At the rear of a robot, sockets and a button sit in a panel behind the lower part of a window. A trim plate is to fill that part of the window around them. Datum: deck level on the centre line, seen from behind; x to the left, y up.

- The window is 172 mm wide with 4 mm corners; its lower edge is at y 69.5. The panel's face lies 2 mm behind the wall's outer face, and the plate is glued to it.
- All ports are centred at y 82. A network socket, 14.5 x 16 mm, is at x 70; two USB sockets of the same size are at x 22 and -36. These are flush with the panel.
- A button at x -11 and a charging socket at x -72 have heads 14 mm across, 1.5 mm proud of the panel.
- A camera looks out from y 102 upwards.
- Plugs are changed daily. 200 a year.

The two round heads stand 1.5 mm proud, so a 1.5 mm plate lies level with them, still 0.5 mm behind the wall's face where it is not knocked. It is 5052 sheet, laser cut and painted.

The plate is 171 mm wide, 0.5 mm clear of the window at each side, and 27 mm high from y 70 to 97, which keeps it below the camera.

The four ports from x -72 to 22 share one cut-out of 115 x 20 mm. The network socket stands alone at x 70, so it gets its own window of 15.3 x 16.8 mm, 0.4 mm clear all round.

The part in FreeCAD (millimetres):

```python
"""Port bezel."""

import FreeCAD as App
import Part
from FreeCAD import Vector

WINDOW_R = 4
END_WINDOW_W, END_WINDOW_H, END_WINDOW_Y = 172, 58, 98.5
PORT_Y = 82
JACK_X = (70, 22, -36)
BEZEL_H = 27
BEZEL_T = 1.5
RECESS_X = -24.5
RECESS = (115, 20)
JACK_WINDOW = (15.3, 16.8)


def rounded_box(width, height, depth, radius, corner):
    box = Part.makeBox(width, height, depth, corner)
    uprights = [e for e in box.Edges if e.BoundBox.ZLength > depth / 2]
    return box.makeFillet(radius, uprights)


def jack_holes(part, places, size, depth, rise=0.0):
    width, height = size
    for x in places:
        corner = Vector(x - width / 2, PORT_Y + rise - height / 2, 0)
        part = part.cut(Part.makeBox(width, height, depth, corner))
    return part


bezel_w = END_WINDOW_W - 1
bezel = rounded_box(
    bezel_w, BEZEL_H, BEZEL_T, WINDOW_R,
    Vector(-bezel_w / 2, END_WINDOW_Y - END_WINDOW_H / 2 + 0.5, 0),
)
# four ports share this cut-out
recess = rounded_box(
    *RECESS, BEZEL_T, 1.5,
    Vector(RECESS_X - RECESS[0] / 2, PORT_Y + 1 - RECESS[1] / 2, 0),
)
bezel = bezel.cut(recess)
bezel = jack_holes(bezel, JACK_X[:1], JACK_WINDOW, BEZEL_T)

result = bezel
Part.show(result)
```
